Wires leave a drone's tail boom through its sawn front end, where vibration would rub them on the metal. Something has to protect them. Datum: the tube's end face.

- The tube is 20 mm square outside and 18 mm inside, with a sharp sawn edge.
- Three motor leads of 3 mm and one servo lead of 2.4 mm pass through. They bend as they come out.
- A foam bung fills the tube from 14 mm inside the end.
- Two 3 mm clamp pins, one through the top wall and one through the bottom, stand 1 mm into the bore. Their centres are 10 mm from the end.
- Clamps and plates lie close along the tube's outside, so nothing may stand out past its 20 mm square.
- It has to stay in place under vibration, with no load beyond the leads' own push.
- -10 to 50 °C.
- 150 a year.

A square collar with a skirt covers both the sawn edge and the first stretch of inside wall. At 150 a year it is filament-printed in PA12, which is tough, kind to silicone leads and needs no mould.

The skirt is 17.8 mm square, 0.1 mm clear on each side for glue, and reaches 6 mm in. That leaves 2.5 mm to the clamp pins, whose near sides are 8.5 mm in, and 8 mm to the bung. Its 0.8 mm wall keeps a 16.2 mm opening, far more than the four leads need. The flange is 1 mm thick and exactly 20 mm square, so it hides the sawn edge. That leaves no margin at the tube's outside: the skirt's play lets the flange sit up to 0.1 mm proud of one side, and print error adds to that. Once the glue has set, whatever stands out must be filed flush with the tube.

The mouth has a 0.8 mm round where the leads bend over it, and the inner corners have 2 mm radii.

The part in FreeCAD (millimetres):

```python
"""Tube liner."""

import FreeCAD as App
import Part
from FreeCAD import Vector

TUBE, TUBE_WALL = 20, 1
LINER_WALL = 0.8
LINER_PLAY = 0.1
LINER_FLANGE = 1
TUBE_LINER_L = 6


def rounded_box(size, radius, z, height):
    box = Part.makeBox(size, size, height, Vector(-size / 2, -size / 2, z))
    uprights = [e for e in box.Edges if abs(e.CenterOfMass.z - (z + height / 2)) < 1e-4]
    return box.makeFillet(radius, uprights)


def make_tube_liner():  # it keeps the leads off the sawn end of the tail boom
    outside = TUBE - 2 * TUBE_WALL - 2 * LINER_PLAY
    inside = outside - 2 * LINER_WALL
    sleeve = rounded_box(outside, TUBE_WALL, -TUBE_LINER_L, TUBE_LINER_L)
    flange = rounded_box(TUBE, TUBE_WALL, 0, LINER_FLANGE)
    bore = rounded_box(inside, 2, -TUBE_LINER_L - 1, TUBE_LINER_L + LINER_FLANGE + 2)
    liner = sleeve.fuse(flange).cut(bore).removeSplitter()

    mouth = []
    for e in liner.Edges:
        c = e.CenterOfMass
        if abs(c.z - LINER_FLANGE) < 1e-4 and max(abs(c.x), abs(c.y)) < inside / 2 + 0.01:
            mouth.append(e)
    return liner.makeFillet(LINER_WALL, mouth)


result = make_tube_liner()
Part.show(result)
```
